- Holds an encoder's lamp and circuit board in line about a turning glass disc, and keeps dust off. Datum: the motor's rear face.
- Motor: round pilot 15.94 mm, 1.5 high; two M3 threads 27.5 from the axis, at 0° and 180°. The encoder must turn 6° either way for adjustment.
- Disc: 33.2 mm, from 12 to 12.5 high, tracks 14.5 from the axis.
- Lamp: 4.7 mm can with a 5.6 flange and a tab reaching 3.8 from its middle; the lens tops out 4.85 above the flange's underside. Its two leads leave below. It shines up through the tracks at 270°.
- Board: 47 mm, 1.6 thick, underside at 14.6. Two 1.55 holes on a 42 circle, at 0° and 180°, locate it; three 2.4 holes on a 40.6 circle, from 90°, take 2.2 mm tapping screws. Its sensor, 0.9 thick, sits on the underside, straight above the lamp.
- Room: 64 mm across.
- Up to 100 °C, 10,000 a year.

Lamp and sensor must share one reference, so a single moulded cup carries both and the board is its lid. PBT with glass keeps its size when warm.

A 16 mm hole in the 2 mm floor turns on the pilot with 0.06 of play. Two ears have curved slots, 3.4 wide, for the 6° either way.

The wall is 47 across and 1.5 thick at the floor; draft thins it to 1.1 at the rim. Three posts with 1.7 mm screw holes and two 1.5 mm pegs carry the board at 14.6. The posts clear the disc by about 1 mm.

The lamp enters from below, lens first, through an 8.4 pocket that passes its tab. Its flange stops at a shoulder 4.8 high, which puts the lens about 2.6 under the disc. Glue holds it there. A narrow bore above steers the can. A channel 4 wide and 1.2 high leads the wires out under the floor.

CAD program (CadQuery, mm):

```python
"""Encoder housing. A cup that the board closes."""

import math
import cadquery as cq

DRAFT = 2
CAST_FILLET, MOULD_FILLET = 0.8, 0.5
FOOT_SINK = 0.05  # a boss's fillet runs out just under the floor's surface
CLEARANCE = {3: 3.4, 4: 4.5}  # ISO 273 medium
ENCODER_PILOT_D = 16
ENCODER_D = 47
ENCODER_FLOOR, ENCODER_WALL = 2, 1.5
EAR_R, EAR_SWING, EAR_W = 27.5, 6, 7.6
POST_CIRCLE, POST_D, POST_HOLE, POST_ANGLE = 40.6, 5.3, 1.7, 90
DOWEL_CIRCLE = 42
DOWEL_POST_D = 2.8
DOWEL_D = 1.5
TRACK_R = 14.5  # the middle of the disc's tracks, in line with lamp and sensor
LAMP_D = 4.7
LAMP_FLANGE_T = 0.3
LAMP_Z, LAMP_SOCKET_H = 4.5, 7
LAMP_POCKET_D = 8.4  # passes flange and tab from below
CHANNEL_W, CHANNEL_H = 4, 1.2  # the lamp's leads leave under the floor
DISC_T = 0.5
DISC_Z = 12
SENSOR_T, SENSOR_GAP = 0.9, 1.2  # the phased array needs no mask, and bears 0.2 of shift and 0.5 of gap either way
BOARD_Z = DISC_Z + DISC_T + SENSOR_GAP + SENSOR_T
BOARD_T = 1.6


def polar(r, angle):
    return r * math.cos(math.radians(angle)), r * math.sin(math.radians(angle))


def circle_of(d, count, start):
    return [polar(d / 2, start + 360 * k / count) for k in range(count)]


def lean(height, angle=DRAFT):
    return height * math.tan(math.radians(angle))


def boss(d, height, draft=3, blend=CAST_FILLET):
    """A boss that stands on z = 0, with its draft and a fillet at its foot."""
    foot = d / 2 + lean(height, draft)
    return (
        cq.Workplane("XZ")
        .polyline([(0, -1), (foot + blend + 0.2, -1), (foot + blend + 0.2, -FOOT_SINK), (foot, -FOOT_SINK), (d / 2, height), (0, height)])
        .close()
        .revolve(360, (0, 0), (0, 1))
        .edges("%CIRCLE")
        .edges(cq.selectors.RadiusNthSelector(1))
        .fillet(blend)
    )


def cones(points, z, bottom_r, top_r, height):
    """Upright cones that stand on the points at height z."""
    cone = cq.Solid.makeCone(bottom_r, top_r, height)
    return cq.Workplane(origin=(0, 0, z)).pushPoints(points).eachpoint(lambda loc: cone.moved(loc), True)


def ear_slots(width):
    """Two curved slots, one in each ear, as thick as the floor."""
    outer_r, inner_r = EAR_R + width / 2, EAR_R - width / 2
    x, y = polar(EAR_R, EAR_SWING)
    dx, dy = polar(width / 2, EAR_SWING + 90)
    return (
        cq.Workplane()
        .moveTo(*polar(outer_r, -EAR_SWING))
        .threePointArc((outer_r, 0), polar(outer_r, EAR_SWING))
        .threePointArc((x + dx, y + dy), polar(inner_r, EAR_SWING))
        .threePointArc((inner_r, 0), polar(inner_r, -EAR_SWING))
        .threePointArc((x + dx, -y - dy), polar(outer_r, -EAR_SWING))
        .close()
        .extrude(ENCODER_FLOOR)
        .mirror("YZ", union=True)
    )


POSTS = circle_of(POST_CIRCLE, 3, POST_ANGLE)
DOWELS = circle_of(DOWEL_CIRCLE, 2, 0)

r, inner, shoulder = ENCODER_D / 2, ENCODER_D / 2 - ENCODER_WALL, LAMP_Z + LAMP_FLANGE_T
lamp = [(0, -TRACK_R)]
lamp_socket = boss(LAMP_POCKET_D + 2.2, LAMP_SOCKET_H - ENCODER_FLOOR, 1, MOULD_FILLET)

floor = (
    cq.Workplane()
    .circle(r)
    .extrude(ENCODER_FLOOR)
    .union(cq.Workplane().rect(2 * EAR_R, 2 * lean(EAR_R, EAR_SWING) + EAR_W - 1).extrude(ENCODER_FLOOR))
    .union(ear_slots(EAR_W))
    .cut(ear_slots(CLEARANCE[3]))  # the disc is set roughly on its shaft; the housing turns in these for the last degrees
)
wall = (
    cq.Workplane("XZ")
    .polyline([(inner, ENCODER_FLOOR), (r, ENCODER_FLOOR), (r - 0.2, BOARD_Z), (inner + 0.2, BOARD_Z)])
    .close()
    .revolve(360, (0, 0), (0, 1))
)
housing = (
    floor.union(wall)
    .edges("%CIRCLE")
    .filter(lambda e: abs(e.radius() - inner) < 0.01)
    .fillet(MOULD_FILLET)
)

dowel_pins = (
    cq.Workplane(origin=(0, 0, BOARD_Z))
    .pushPoints(DOWELS)
    .circle(DOWEL_D / 2)
    .extrude(BOARD_T + 0.4)
    .faces(">Z")
    .edges()
    .chamfer(0.3)
)
housing = (
    housing.union(cones(POSTS, ENCODER_FLOOR, POST_D / 2 + 0.2, POST_D / 2, BOARD_Z - ENCODER_FLOOR))
    .union(cones(DOWELS, ENCODER_FLOOR, DOWEL_POST_D / 2 + 0.2, DOWEL_POST_D / 2, BOARD_Z - ENCODER_FLOOR))
    .union(dowel_pins)
    .union(lamp_socket.translate((0, -TRACK_R, ENCODER_FLOOR)))
)

# the lamp goes in lens first, until its flange meets the shoulder
housing = (
    housing.cut(cones(lamp, 0, LAMP_POCKET_D / 2 + 0.1, LAMP_POCKET_D / 2, shoulder))
    .cut(cones(lamp, shoulder, LAMP_D / 2 + 0.1, LAMP_D / 2 + 0.07, LAMP_SOCKET_H - shoulder))
    .cut(cq.Workplane(origin=(0, -TRACK_R - r / 2, 0)).rect(CHANNEL_W, r).extrude(CHANNEL_H))
)

housing = (
    housing.cut(cq.Workplane().circle(ENCODER_PILOT_D / 2).extrude(ENCODER_FLOOR))
    .cut(cones(POSTS, 0, POST_HOLE / 2 + 0.7, POST_HOLE / 2 + 0.55, BOARD_Z / 2))
    .cut(cones(POSTS, BOARD_Z / 2, POST_HOLE / 2, POST_HOLE / 2 + 0.07, BOARD_Z / 2))
)

result = housing
```
